Job: the bottom member of a small rail bogie. It joins two upright side plates, holds the swivel pin from which a beam hangs, and steadies a light sheet housing.

Datum: the pin's axis and the base's underside. The side plates' inner faces are 88 mm apart. Each takes two M6 screws, 13 mm inboard and 41 mm outboard of the axis, 26 mm up. The pin's neck is 25 mm and is welded in. An M8 stop pin stands 42 mm outboard. The housing's floor lies against the underside, with two M3 screws 110 mm inboard and 18 mm apart. A motor lies across the inboard end, from 22 to 122 mm inboard, and its lowest point is 21 mm above the datum.

The beam pulls down with up to 700 N, and the pin adds some pitching moment. Damp air; 600 a year.

Two upright plates and a flat floor ask for a channel. It is laser cut from 5 mm S355 and folded, 88 mm wide outside and 36 mm high, so the side plates bolt flat against its legs. Both bends have an inside radius of 7.5 mm. The M6 holes are opened to 7 mm, which takes up the error of folding.

The channel is only 78 mm long, from 25 mm inboard of the pin to 53 mm outboard, because the motor lies low beyond it. From there a flat tongue 36 mm wide runs under the motor to the housing's two screws, whose holes are tapped M3. A long slot lightens the tongue, which carries only the housing.

Across the middle, the holes for the pin and stop leave 78 - 25.2 - 9 = 43.8 mm of plate. The 700 N pull, over 88 mm, gives 15.4 N m on 182 mm³, or 84 MPa. That leaves a good reserve for the pitching moment.

The model, in build123d:

```python
"""Bogie base. A channel between the cheeks, with a tongue that steadies the housing.

x runs outboard and z up; the pin's axis is at x = 33, y = 0, and the underside at z = -150.
"""

import math
from build123d import *

SHEET = 1
STOP_R = 42
STOP_D = 8
BOX_H = 218
BOX_TOP = 67
SWIVEL_OUT, NECK_D = 33, 25
FLOOR_Z = BOX_TOP - BOX_H
CHEEK_Y = 44
BASE_T, BASE_BEND_R, BASE_ENDS, BASE_TOP, BASE_BOLTS, TONGUE_END, TONGUE_W = 5, 7.5, (8, 86), -114, [(20, -124), (74, -124)], -86, 36
FLOOR_SCREWS = [(-77, -9), (-77, 9)]
BASE_Z = FLOOR_Z + SHEET
CLEAR = {3: 3.4, 4: 4.5, 5: 5.5, 6: 6.6, 8: 9}  # holes for screws


def outline(*corners):
    """A face through corners (x, y), or (x, y, radius) where one is rounded."""
    spots, runs = [Vector(*c[:2]) for c in corners], []
    for k, corner in enumerate(corners):
        here = spots[k]
        if len(corner) < 3 or not corner[2]:
            runs.append([here])
            continue
        back, on = (spots[k - 1] - here).normalized(), (spots[(k + 1) % len(spots)] - here).normalized()
        half = math.acos(back.dot(on)) / 2
        cut = corner[2] / math.tan(half)
        runs.append([here + back * cut, here + (back + on).normalized() * corner[2] * (1 / math.sin(half) - 1), here + on * cut])
    edges = []
    for run, following in zip(runs, runs[1:] + runs[:1]):
        if len(run) == 3:
            edges.append(Edge.make_three_point_arc(*run))
        if (following[0] - run[-1]).length > 1e-6:
            edges.append(Edge.make_line(run[-1], following[0]))
    face = Face(Wire(edges))
    return face if face.normal_at().Z > 0 else -face


def mirrored(*corners):
    """Corners on the +y side, followed by their mirror images on the way back."""
    return [*corners, *[(c[0], -c[1], *c[2:]) for c in reversed(corners)]]


def folded(t, *corners, radius=None):
    """The section of sheet with square bends; the metal lies to the left of the corners."""
    spots, r = [Vector(*c) for c in corners], radius or t
    ways = [(b - a).normalized() for a, b in zip(spots, spots[1:])]
    lefts = [Vector(-w.Y, w.X) * t for w in ways]
    near, far = [tuple(spots[0])[:2]], [tuple(spots[0] + lefts[0])[:2]]
    for k in range(1, len(ways)):
        turns_left = ways[k - 1].cross(ways[k]).Z > 0
        near.append((*tuple(spots[k])[:2], r + t if turns_left else r))
        far.append((*tuple(spots[k] + lefts[k - 1] + lefts[k])[:2], r if turns_left else r + t))
    return outline(*near, tuple(spots[-1])[:2], tuple(spots[-1] + lefts[-1])[:2], *reversed(far))


def holes(d, places):
    """Round faces of diameter d at the places, from which holes are cut."""
    return [Pos(*place) * Face(Wire.make_circle(d / 2)) for place in places]


y, (start, end) = CHEEK_Y, BASE_ENDS
with BuildPart() as base:
    extrude(Plane.YZ.offset(start) * folded(BASE_T, (-y, BASE_TOP), (-y, BASE_Z), (y, BASE_Z), (y, BASE_TOP), radius=BASE_BEND_R), end - start)
    with BuildSketch(Plane.XY.offset(BASE_Z)):
        add(outline(*mirrored((start, TONGUE_W / 2 + 8), (start - 8, TONGUE_W / 2), (TONGUE_END, TONGUE_W / 2, 6))))
    extrude(amount=BASE_T)
    with BuildSketch(Plane.XY.offset(BASE_Z)):
        add(holes(NECK_D + 0.2, [(SWIVEL_OUT, 0)]))
        add(holes(CLEAR[STOP_D], [(SWIVEL_OUT + STOP_R, 0)]))
        add(holes(3, FLOOR_SCREWS))
        with Locations(((start + TONGUE_END) / 2, 0)):
            SlotOverall(60, TONGUE_W / 2 + 2)
    extrude(amount=BASE_T, mode=Mode.SUBTRACT)
    with BuildSketch(Plane.XZ):
        add(holes(CLEAR[6] + 0.4, BASE_BOLTS))
    extrude(amount=y, both=True, mode=Mode.SUBTRACT)

result = base.part
```
